This link joins a robot arm's shoulder bend to the roll joint above its elbow. The bend axis is y and the roll axis is z; they cross at the datum. On the bend axis a 70 mm output flange ends at y 26, with six M4 threads and a 3 mm dowel on a 44 mm circle. The shoulder's 82 mm barrel fills the space below y 14, and the link swings ±130° round it. A 60 mm roll module reaches from z 76.4 to a collar at z 145.5, with six M2.5 threads and three 4 mm pin seats round it at z 142, which a rubber band must cover. Wires and a 14 × 5 × 20 mm plug pass inside from flange to module, and the flange screws must stay reachable. A 67 mm cap, 2 mm thick, closes the hub at y 43 with four M2 screws on a 60 mm circle. Peak loads are 120 N·m about the bend axis, 56 N·m about the roll axis and 120 N·m across, which comes from the joint before the shoulder bend when the link is bent 90°. 200 are needed yearly.

The link must be hollow, curved and stiff. I cast it in A356 in sand with cores, because 200 a year does not repay a die, then heat-treat it to T6, bore the seats and drill it.

The neck leaves the hub beside the barrel and swings back to the roll axis only beyond the barrel's 41 mm radius. The two axes can therefore cross while the link turns freely.

The hub takes the flange in a 70 mm bore against a 5 mm web, with a 16 mm hole for the wires. A pocket behind it admits the screws and is closed by a cap. The other end is a 72 mm tube round the module, with a groove 1 mm deep for the band. Three pins carry 56 N·m there at about 30 MPa on the 5 mm wall.

The neck is slimmest just outside the hub, about 50 × 24 mm and hollow. There 120,000 / 7000 mm³ gives 17 MPa about the bend axis, and 120,000 / 3200 mm³ gives 38 MPa across. Both lie well under the 165 MPa at which A356 yields in temper T6.

The part in CadQuery (millimetres):

```python
"""Upper arm link. Upper arm, forearm or hand link: a capped hub on a bend joint's output, and the tube round the next roll module."""

import math
import cadquery as cq

ROLL_SEAM = 148  # seam of J3, from J2
FIT = 0.02  # added to the diameter of a shear pin's hole
LEAD = 0.4  # lead-in chamfer
COLLAR = 2.5
BAND_WIDTH = 7
BAND_THICK = 1
RADIAL_SCREW, RADIAL_Z = 2.5, COLLAR + BAND_WIDTH / 2
RADIAL_CLEARANCE = 2.7  # ISO 273
SUNK_HEAD, SUNK_BY = 2.24, 0.2  # ISO 10642 head in diameters, and how far it lies under the face
BALL_WIDTH = 5
SEAL_WIDTH = 3
WINDING = 2.5
SHIELD_THICK = 3
STANDOFF = 12
BOARD_THICK = 1.6

# the large bend joint that carries the hub
across, link_across, screws = 70, 82, 6
flange, web_thick, seam, crown, cap_across = 12, 5, 14, 45, 67
out_screw_r, out_screw_clearance, out_screw_head = 22, 4.3, 7

# the medium roll joint inside the tube
inner_across, inner_link_across, inner_screws, pin_angle = 60, 72, 6, 15
lip, roller_height, cup_height, stator_height = 2.5, 8, 14, 19

CAP_THICK, CAP_SCREW_INSET = 2, 3.5
CAP_SCREW, CAP_SCREW_PITCH, CAP_SCREW_LENGTH = 2, 0.4, 3.2
DOWEL = 3
SHEAR_PIN = 4  # radial dowels between the screws take a joint's torque into its link
TUBE_NECK = [(20, 25, 19, 41, 4, 4), (33, 26, 18, 42, 4, 4, 0.7), (42, 25, 18, 42, 3, 3, 0.6), (49, 26, 11, 42, 2.4, 2.6, 0.2), (57, 29, -14, 41, 2, 2.3),
             (69, 32, -32, 40), (84, 36, -36, 38), (112, 36, -36, 36), (138.5, 36, -36, 36)]
TUBE_NECK_ROOM = [(2, 6, 22, 37), (29, 9, 22, 37), (41, 13, 23, 38), (50, 19, 19, 38), (57, 23, 5, 37), (64, 25, -15, 36), (76, 27, -26, 35), (95, 26, -26, 26)]
CORE_ROOM = 0.75
CORE_CORNER = 7.5
WEB_BORE = 16
FLOOR_DISH = (18, 13, 0.8)  # outer and inner radius, depth


def between_rows(rows, count, lengths):
    """Rows at even steps on curves that pass through the given ones and never overshoot; the first columns are lengths."""
    steps = [math.hypot(b[0] - a[0], max(abs(v - u) for u, v in zip(a[1:lengths], b[1:lengths]))) for a, b in zip(rows, rows[1:])]
    rates = [[(v - u) / h for u, v in zip(a, b)] for a, b, h in zip(rows, rows[1:], steps)]
    slopes = [rates[0], *([2 * p * q / (p + q) if p * q > 0 else 0 for p, q in zip(a, b)] for a, b in zip(rates, rates[1:])), rates[-1]]
    out = []
    for i in range(count):
        s, k = i * sum(steps) / (count - 1), 0
        while k < len(steps) - 1 and s > steps[k]:
            s, k = s - steps[k], k + 1
        t, h = s / steps[k], steps[k]
        weights = ((1 + 2 * t) * (1 - t) ** 2, t * t * (3 - 2 * t), t * (1 - t) ** 2 * h, t * t * (t - 1) * h)
        out.append([sum(w * v for w, v in zip(weights, column)) for column in zip(rows[k], rows[k + 1], slopes[k], slopes[k + 1])])
    return out


def oval(z, half, y0, y1, below, above, wrap, count=24):
    """One closed section of a flowing body."""
    points = []
    for k in range(count):
        c, s = math.cos(2 * math.pi * k / count), math.sin(2 * math.pi * k / count)
        power = above if s > 0 else below
        reach = (abs(c) ** power + abs(s) ** power) ** (-1 / power)
        x = half * reach * c
        bend = wrap * (z - math.sqrt(z * z - x * x)) if wrap > 1e-6 else 0
        points.append(cq.Vector(x, (y0 + y1) / 2 + (y1 - y0) / 2 * reach * s, z - bend))
    return cq.Wire.assembleEdges([cq.Edge.makeSpline(points, periodic=True, parameters=list(range(count + 1)))])


def flowing(rows, count=16):
    """A smooth solid along Z, lofted through rows."""
    full = [(*row, *(2, 2, 0)[len(row) - 4:]) for row in rows]
    return cq.Workplane(obj=cq.Solid.makeLoft([oval(*row) for row in between_rows(full, count, 4)]))


def spaced(count, offset=0):
    return [360 * (k + offset) / count for k in range(count)]


# Levels of the hub, from the seam: its mouth, the cap's seat and its rim
mouth, cap_seat, rim = COLLAR + 0.2, crown - seam - CAP_THICK, crown - seam - 0.5
radius, skin, cap = across / 2, link_across / 2, cap_across / 2
web, pocket = flange + web_thick, out_screw_r + out_screw_head / 2 + 0.75

# Levels of the roll module's stack, from its seam down
spline_end = -lip - roller_height - cup_height
front_ball = spline_end + 2.5 - SEAL_WIDTH - 0.3
stator_end = front_ball - BALL_WIDTH + WINDING - 0.5 - stator_height
board_top = stator_end - 1.5 - SHIELD_THICK - STANDOFF
seat_depth = 2 - spline_end
depth = BOARD_THICK + 6.4 - board_top
seat, room = inner_across / 2, inner_across / 2 + CORE_ROOM
groove = inner_link_across / 2 - BAND_THICK

# Half section of the hub: x is the radius, y the height over the bend joint's seam
bend = cq.Plane(origin=(0, seam, 0), xDir=(0, 0, -1), normal=(1, 0, 0))

hub = (
    cq.Workplane(bend)
    .moveTo(0, rim)
    .lineTo(0, mouth)
    .lineTo(skin, mouth)
    .lineTo(skin, flange - 3)
    .tangentArcPoint((cap + 2, rim), relative=False)
    .close()
    .revolve(360, (0, 0, 0), (0, 1, 0))
)
band = cq.Workplane("XY", origin=(0, 0, ROLL_SEAM - COLLAR - BAND_WIDTH)).circle(groove).extrude(BAND_WIDTH)
link = flowing(TUBE_NECK, 20).union(hub).union(band)

# The cored room round the roll module, with a dish in its floor for the wire clamp on the module's end
module_room = (
    cq.Workplane("XZ", origin=(0, 0, ROLL_SEAM))
    .moveTo(0, 0)
    .lineTo(seat + LEAD, 0)
    .lineTo(seat + LEAD, -COLLAR)
    .lineTo(seat, -COLLAR - LEAD)
    .lineTo(seat, -seat_depth)
    .lineTo(room, -seat_depth - 2 * CORE_ROOM)
    .lineTo(room, -depth + CORE_CORNER)
    .tangentArcPoint((room - CORE_CORNER, -depth), relative=False)
    .lineTo(FLOOR_DISH[0], -depth)
    .lineTo(FLOOR_DISH[1], -depth - FLOOR_DISH[2])
    .lineTo(0, -depth - FLOOR_DISH[2])
    .close()
    .revolve(360, (0, 0, 0), (0, 1, 0))
)

# The bore that takes the output flange, the web's bore, the screws' pocket and the cap's seat
hub_room = (
    cq.Workplane(bend)
    .polyline([
        (0, 0), (radius + LEAD, 0), (radius + LEAD, mouth), (radius, mouth + LEAD), (radius, flange),
        (WEB_BORE / 2, flange), (WEB_BORE / 2, web), (pocket, web), (pocket, cap_seat),
        (cap, cap_seat), (cap, rim + 1), (0, rim + 1),
    ])
    .close()
    .revolve(360, (0, 0, 0), (0, 1, 0))
)
link = link.cut(module_room).cut(hub_room).cut(flowing(TUBE_NECK_ROOM, 14))

# Output screws and dowel through the web
web_middle = cq.Workplane("ZX", origin=(0, seam + flange + web_thick / 2, 0))
link = link.cut(
    web_middle.polarArray(out_screw_r, 30, 360, screws).circle(out_screw_clearance / 2).extrude(web_thick, both=True)
)
link = link.cut(web_middle.moveTo(-out_screw_r, 0).circle((DOWEL + 0.1) / 2).extrude(web_thick, both=True))

# Tapped holes for the cap's screws
run_out = math.ceil(16 * CAP_SCREW_PITCH) / 10
tap_r, drill_d = CAP_SCREW / 2, CAP_SCREW - CAP_SCREW_PITCH
tap_depth, drill_depth = CAP_SCREW_LENGTH + run_out, CAP_SCREW_LENGTH + 2 * run_out
cap_hole = (
    cq.Workplane("XY", origin=(cap - CAP_SCREW_INSET, seam + cap_seat, 0))
    .polyline([
        (0, 0.01), (tap_r, 0.01), (tap_r, -tap_depth), (drill_d / 2, -tap_depth),
        (drill_d / 2, -drill_depth), (0, -drill_depth - 0.3 * drill_d),
    ])
    .close()
    .revolve(360, (0, 0, 0), (0, 1, 0))
)
for angle in spaced(4, 0.5):
    link = link.cut(cap_hole.rotate((0, 0, 0), (0, 1, 0), angle))

# For the radial screws and the shear pins between them
wall = groove - seat + 0.1
screw_r, sink_r = RADIAL_CLEARANCE / 2, SUNK_HEAD * RADIAL_SCREW / 2 + SUNK_BY
screw_hole = (
    cq.Workplane("XY", origin=(groove, 0, ROLL_SEAM - RADIAL_Z))
    .polyline([(0.01, 0), (0.01, sink_r + 0.01), (screw_r - sink_r, screw_r), (-wall, screw_r), (-wall, 0)])
    .close()
    .revolve(360, (0, 0, 0), (1, 0, 0))
)
for angle in spaced(inner_screws, 0.5):
    link = link.cut(screw_hole.rotate((0, 0, 0), (0, 0, 1), angle))

pin_hole = (
    cq.Workplane("YZ", origin=(groove - wall, 0, ROLL_SEAM - RADIAL_Z))
    .circle((SHEAR_PIN + FIT) / 2)
    .extrude(wall + 0.01)
)
for angle in spaced(inner_screws // 2):
    link = link.cut(pin_hole.rotate((0, 0, 0), (0, 0, 1), pin_angle + angle))

result = link
```
